Close the underside of a drone's rear arm, so that its wires, lamp and motor screws are protected from grass and grit. Measure from the arm's hinge axis at the root's underside, x outward, y toward the folding side, z up. The arm is a channel 10.2 mm wide inside, from x 9; its lower edge lies at z 0 and drops to z -3 between x 23 and 27. It ends in a round pod, 28 mm across, centred at (108.5, -4.5), with its edge at z -3. Motor screw heads on a 12 mm circle there reach down to z -5.6.

The arm offers bosses for 1.7 x 6 mm tapping screws at (34, 0) and (72, 0), ending at z -0.2, and at (112.6, 2.6), ending at z -4.6. A lamp lens, 25.6 x 1.8 mm with a 28 x 4.6 mm flange inside, shines down at x 53. The ground is at z -14; stay 5 mm off it. We build 50,000 a year.

Nothing here carries flight loads, so moulded ABS with a 1.2 mm wall is enough. The straight part is a strip that sits inside the channel, flush with its lower edge and with 0.2 mm at each side. It steps down with the arm.

The motor's screw heads hang 2.6 mm below the pod's edge, so a flat cover can't close it. A bowl 4.4 mm deep does, which leaves 0.6 mm under the heads and 6.6 mm to the ground. A ramp from x 81.5 to 89.5 leads into it, so that grass slides off, and the bowl's lower edge is rounded.

The three screw heads sit in sunk seats. Each seat has a 1.2 mm floor that bears on the arm's boss, so tightening doesn't bend the skin. A slot of 25.8 x 2 mm takes the lamp lens with 0.1 mm all round; its flange is glued inside.

CAD program (FreeCAD, mm):

```python
"""Rear right arm cover."""

import math
import FreeCAD as App
import Part
from FreeCAD import Vector

THIN = 1.2
DRAFT = 1.0
SMALL_CLEAR = 2.0
SMALL_SINK = 3.7
LENGTH, OFFSET, BOTTOM, STEP, SCREWS = 108.5, -4.5, -3, 25, (34, 72)
NECK_HALF = 6.3
POD_R = 14
COVER_START, COVER_SINK, REAR_LAMP_X, BOWL_DEPTH = 9, 1.6, 53, 4.4
POD_SCREW, POD_SCREW_Z = (8.2, 60), -5.8  # radius and angle in a rear pod, and the head's seat
LENS_BAR = (25.6, 1.8, 1.5)


def tan(degrees):
    return math.tan(math.radians(degrees))


def polar(radius, degrees, x=0.0, y=0.0):
    return x + radius * math.cos(math.radians(degrees)), y + radius * math.sin(math.radians(degrees))


def outline(x0, x1, y0, y1, z, inset=0.0):
    """The outline at height z, moved inward by inset."""
    x0, x1, y0, y1 = x0 + inset, x1 - inset, y0 + inset, y1 - inset
    return Part.makePolygon([Vector(x0, y0, z), Vector(x1, y0, z), Vector(x1, y1, z), Vector(x0, y1, z), Vector(x0, y0, z)])


def rod(x, y, z0, z1, d, draft=0.0):
    """A round of diameter d at z0 that narrows toward z1; with a negative draft it widens."""
    length = abs(z1 - z0)
    base = Vector(x, y, min(z0, z1))
    if not draft:
        return Part.makeCylinder(d / 2, length, base)
    r0, r1 = d / 2, d / 2 - length * tan(draft)
    if z1 < z0:
        r0, r1 = r1, r0
    return Part.makeCone(r0, r1, length, base)


def along_y(points, y0, y1):
    """A profile of (x, z), drawn from y0 to y1."""
    corners = [Vector(x, y0, z) for x, z in points]
    return Part.Face(Part.makePolygon(corners + corners[:1])).extrude(Vector(0, y1 - y0, 0))


def bowl(x, y, top, depth, inset=0.0):
    """The rounded underside of a pod."""
    dish = rod(x, y, top + inset, top - depth + inset, 2 * (POD_R - inset) + 0.1 * inset, 3)
    lowest = min(dish.Edges, key=lambda e: e.CenterOfMass.z)
    return dish.makeFillet(2.8 - inset, [lowest])


def rear_cover_form(inset=0.0):
    """The bowl under a rear pod, with the ramp that leads to it."""
    end, top, deep = LENGTH, BOTTOM, BOTTOM - BOWL_DEPTH + inset
    z0, z1 = top + inset, deep - 1
    sides = (end - 30, end - 4, -NECK_HALF, NECK_HALF)
    ramp = Part.makeLoft([outline(*sides, z1, inset + (z0 - z1) * tan(3)), outline(*sides, z0, inset)], True, True)
    ramp = ramp.common(along_y([
        (end - 27 + 2 * inset, top),
        (end - 19 + 0.25 * inset, deep),
        (end, deep),
        (end, top + 2),
        (end - 27 + 2 * inset, top + 2),
    ], -20, 20))
    return ramp.fuse(bowl(end, OFFSET, top, BOWL_DEPTH, inset)).removeSplitter()


# Closes the arm's channel from below; the strip ends inside the opening of the bowl
half = NECK_HALF - THIN - 0.2
strip_end = 90
cover = along_y([
    (COVER_START, 0),
    (STEP - 2, 0),
    (STEP + 2, BOTTOM),
    (strip_end, BOTTOM),
    (strip_end, BOTTOM + THIN),
    (STEP + 2, BOTTOM + THIN),
    (STEP - 2, THIN),
    (COVER_START, THIN),
], -half, half)

cover = cover.fuse(rear_cover_form()).removeSplitter()
cover = cover.cut(rear_cover_form(THIN)).removeSplitter()

# Screw bosses
pod_screw = polar(*POD_SCREW, LENGTH, OFFSET)
bosses = [rod(*pod_screw, POD_SCREW_Z + THIN, BOTTOM - BOWL_DEPTH + 0.5, SMALL_SINK + 2.2, -DRAFT)]
bosses += [rod(x, 0, BOTTOM + COVER_SINK + THIN, BOTTOM + 0.5, SMALL_SINK + 2.2, -DRAFT) for x in SCREWS]
cover = cover.multiFuse(bosses).removeSplitter()

# Lamp slot
slot_x, slot_y = LENS_BAR[0] + 0.2, LENS_BAR[1] + 0.2
cover = cover.cut(Part.makeBox(slot_x, slot_y, 5, Vector(REAR_LAMP_X - slot_x / 2, -slot_y / 2, BOTTOM - 2.5)))

# Screw holes and sinks for the heads
holes = [rod(*pod_screw, -10, 0, SMALL_CLEAR), rod(*pod_screw, POD_SCREW_Z, -12, SMALL_SINK, -DRAFT)]
for x in SCREWS:
    holes.append(rod(x, 0, -5, 5, SMALL_CLEAR))
    holes.append(rod(x, 0, BOTTOM + COVER_SINK, BOTTOM - 2, SMALL_SINK, -DRAFT))
for hole in holes:
    cover = cover.cut(hole)

result = cover.removeSplitter()
Part.show(result)
```
